Needed: the driven pulley for the torch-turning axis of a welding robot. Datum: the outer face of the shaft's outer bearing.

- Belt: T5, 8 mm wide, its middle 2 mm outside the datum. The motor's pulley has 10 teeth and flanges; the reduction is 3.6.
- Shaft: 8 mm with a flat 3.5 mm from its axis, ending 6.7 mm outside the datum; M4 thread in the end, for a screw and a 12 mm washer.
- A 1 mm ring lies between bearing and pulley.
- The bearing's housing is a 24 mm boss that ends 1.4 mm inside the datum.
- Torque 1.1 N m at peak, about 1,000 rpm.
- A cover's inner wall stands 13.6 mm outside the datum, and the screw head must fit under it.
- Dry, closed room; 1,500 a year.

A reduction of 3.6 from 10 teeth means 36 teeth, 56.5 mm over the tips. Toothed aluminium bar already has the grooves, so only facing, boring and broaching remain. Anodising protects the teeth from wear.

The belt runs close to the bearing, where a plain disc would hit the housing's boss. The inner side is therefore hollowed to a cup, 28 mm across and 4 mm deep, which passes over the 24 mm boss. The toothed face is 10 mm wide and leaves 1 mm on each side of the belt. It has no flanges, since those on the motor's pulley guide the belt.

The 6 mm web has a bore with a flat that matches the shaft. Its outer face stands 0.3 mm beyond the shaft's end, so the end screw clamps web, ring and bearing together instead of bottoming on the shaft.

The model, in CadQuery:

```python
"""Twist pulley. z = 0 is its outer face, 7 mm outside the datum; z runs inward, toward the bearing."""

import math
import cadquery as cq

SMALL_SHAFT = 8
SHAFT_FLAT = 3.5
F688 = (8, 16, 5)
BELT_PITCH = 5
BELT_WIDTH = 8
BELT_LAND = 0.42
TEETH = 36
PULLEY_GROOVE = [(-0.5, 1.8), (1.7, 0.8)]
INPUT_SPACER = 11
PULLEY_RING = 1
PULLEY_CUP = 28
INPUT_STACK = 2 * F688[2] + INPUT_SPACER
T_BEARINGS = (65, 65 + INPUT_STACK)  # outer faces of the pairs
T_PULLEY_END = 93
PULLEY_BORE = 7
CHAMFER = 0.3

PULLEY_FACE = BELT_WIDTH + 2
PULLEY_WEB = T_PULLEY_END - PULLEY_RING - T_BEARINGS[1]


def pulley_blank(tip):
    """The pulley without its grooves and shaft bore, with a chamfer on each square outside corner."""
    inner, cup, c = PULLEY_BORE / 2, PULLEY_CUP / 2, CHAMFER
    return (
        cq.Workplane("XZ")
        .polyline(
            [
                (inner + c, 0),
                (tip - c, 0),
                (tip, c),
                (tip, PULLEY_FACE - c),
                (tip - c, PULLEY_FACE),
                (cup + c, PULLEY_FACE),
                (cup, PULLEY_FACE - c),
                (cup, PULLEY_WEB),
                (inner + c, PULLEY_WEB),
                (inner, PULLEY_WEB - c),
                (inner, c),
            ]
        )
        .close()
        .revolve(360, (0, 0, 0), (0, 1, 0))
    )


def flatted_bore(depth):
    """The bore for an 8 mm shaft with its flat toward +x."""
    flat = (
        cq.Workplane("XY")
        .box(2, SMALL_SHAFT, depth, centered=(False, True, False))
        .translate((SHAFT_FLAT, 0, 0))
    )
    return cq.Workplane("XY").circle(SMALL_SHAFT / 2).extrude(depth).cut(flat)


def belt_grooves(teeth, tip):
    """The grooves of a T5 pulley with a tooth on +x."""
    points = [(-deep, side * half) for side in (1, -1) for deep, half in PULLEY_GROOVE[::side]]
    groove = cq.Workplane("XY").polyline(points).close().extrude(PULLEY_FACE).val()
    return (
        cq.Workplane("XY")
        .polarArray(tip, 180 / teeth, 360, teeth)
        .eachpoint(lambda loc: groove.moved(loc))
    )


tip = TEETH * BELT_PITCH / (2 * math.pi) - BELT_LAND

result = (
    pulley_blank(round(2 * tip, 2) / 2)
    .cut(flatted_bore(PULLEY_WEB))
    .cut(belt_grooves(TEETH, tip))
)
```
